Cooling water reaches our furnace at one fixed block on its side, and leaves there too. Please design that block.

It is screwed to an upright panel, 220 mm wide, by two M6 screws in nuts 134 mm apart on a level line. From below, the supply comes through a ball valve with a G1/2 stud 10.5 mm long and a 25 mm hexagon. The return leaves through a flow switch with a G1/2 stud 12 mm long and a 30 mm hexagon. On top, each line has a hose fitting with a G1/4 stud 8 mm long and a 17 mm hexagon. Supply and return must not connect.

The flow is 8 l/min at 3 bar. The fittings get pulled about by hoses and spanners. 60 a year.

Two separate straight passages in one bar do the job: no cross drillings, no plugs, and every port is made from above or below.

The bar is 316, 50 x 50 x 170, milled and drilled. It won't rust in running water, and 60 a year don't justify a casting.

The two lines stand 90 mm apart, which leaves room to turn a spanner on the 30 mm hexagon beside the valve. Each has a G1/2 thread 16 deep below and a G1/4 thread 13 deep above, deeper than the studs, so the fittings seal before they bottom. A 10 mm bore joins them. At 8 l/min the water runs at 1.7 m/s there, slow enough to lose little pressure.

The 6.6 mm screw holes go through from front to back, 10 mm above the underside, close to the heavier fittings. About 8 mm of metal remain between each hole and the G1/2 thread beside it.

The part in build123d (millimetres):

```python
"""Water manifold."""

import math
from build123d import *

MANIFOLD_L = 170
MANIFOLD_W = 50
MANIFOLD_H = 50
METER_PITCH = 90
MANIFOLD_SCREWS = 134
MANIFOLD_SCREW_Z = 10
MANIFOLD_HOLE = 6.6
VALVE_BORE = 10
G14 = 13.157
G12 = 20.955
G34 = 26.441
G14_DEEP = 13
G12_DEEP = 16
THREADS = {4: (0.7, 3.3), 5: (0.8, 4.2), 6: (1, 5), 8: (1.25, 6.8), 10: (1.5, 8.5), 12: (1.75, 10.2), 16: (2, 14), G14: (1.337, 11.8), G12: (1.814, 19.1), G34: (1.814, 24.6)}  # pitch, core hole
UP, DOWN = (Align.CENTER, Align.CENTER, Align.MIN), (Align.CENTER, Align.CENTER, Align.MAX)
CUT = Mode.SUBTRACT


def at(z, azimuth=0, r=0, side=0):
    """A place round the block's upright middle axis, with x pointing outward."""
    return Rot(0, 0, azimuth) * Pos(r, side, z)


def outward(z, azimuth, r, side=0):
    """The same, with z pointing outward and x down."""
    return at(z, azimuth, r, side) * Rot(0, 90, 0)


def core_depth(d, depth):
    return depth + math.ceil(3 * THREADS[d][0])


def tapped_hole(d, depth):
    """A blind thread along -z; its core hole runs on for three pitches."""
    with BuildPart() as hole:
        Cylinder(d / 2, depth, align=DOWN)
        Cylinder(THREADS[d][1] / 2, core_depth(d, depth), align=DOWN)
    return hole.part


def manifold_bar():
    with BuildPart() as bar:
        Box(MANIFOLD_W, MANIFOLD_L, MANIFOLD_H, align=UP)
        with Locations(*[outward(MANIFOLD_SCREW_Z, 0, 0, side * MANIFOLD_SCREWS / 2) for side in (-1, 1)]):
            Hole(MANIFOLD_HOLE / 2)
    return bar.part


with BuildPart() as manifold:
    add(manifold_bar())
    with GridLocations(1, METER_PITCH, 1, 2):
        add(tapped_hole(G12, G12_DEEP), rotation=(180, 0, 0), mode=CUT)
        with Locations((0, 0, MANIFOLD_H)):
            add(tapped_hole(G14, G14_DEEP), mode=CUT)
        Hole(VALVE_BORE / 2)

result = manifold.part
```
